Every jaw of an air gripper swings 11.5° on a pin of its own, at 1,200 pins a year. The pin passes through 6 mm holes in two aluminium lugs, which reach from 13.5 to 24.2 mm either side of the middle, and through a steel jaw 26.9 mm wide between them, and it carries up to 2,500 N from the jaw. M3 grub screws with chamfered points come down from above, 20 mm either side of the middle and 2.75 mm beside the pin's axis, and must keep it from turning or sliding out; it has to push in by hand and come out again at overhaul, and nothing may stand out of the lugs.

A plain greased bearing that sees chips wants a hard pin, so I choose 100Cr6, turned, hardened and centreless ground. At 5.97 mm it slides into the 6 mm holes by hand. At 48.4 mm it ends flush with the lugs.

Two grooves, 20 mm from the middle, are 4.6 mm in diameter and 3.4 mm wide. Each lets an M3 screw pass beside the pin's axis until its chamfer wedges on the groove's floor. The groove's walls then stop the pin from sliding, and no head or clip is needed.

The grooves lie well inside the lugs. The shear planes at 13.5 mm keep the full section: 1,250 / 28 = 45 MPa. Each lug still bears on 7 mm of pin, at 1,250 / (7 x 6) = 30 MPa, which suits aluminium. The pin is the same from both ends, so it can go in either way.

The part in build123d (millimetres):

```python
"""Pivot pin."""

from build123d import *

EDGE = 0.8  # chamfer on the body and its lugs
BODY_D = 50
LUG_D = BODY_D - 2 * EDGE
PIVOT_D = 6
GRUB_SPAN_Y = 40
PIVOT_PLAY, NECK_D, NECK_W, PIVOT_EDGE = 0.03, 4.6, 3.4, 0.2

with BuildPart() as pin:
    Cylinder((PIVOT_D - PIVOT_PLAY) / 2, LUG_D)
    chamfer(pin.edges().filter_by(GeomType.CIRCLE), PIVOT_EDGE)
    with BuildSketch(Plane.XZ), Locations((NECK_D / 2, 0)), GridLocations(0, GRUB_SPAN_Y, 1, 2):
        Rectangle(PIVOT_D, NECK_W, align=(Align.MIN, Align.CENTER))
    revolve(axis=Axis.Z, mode=Mode.SUBTRACT)

result = pin.part
```
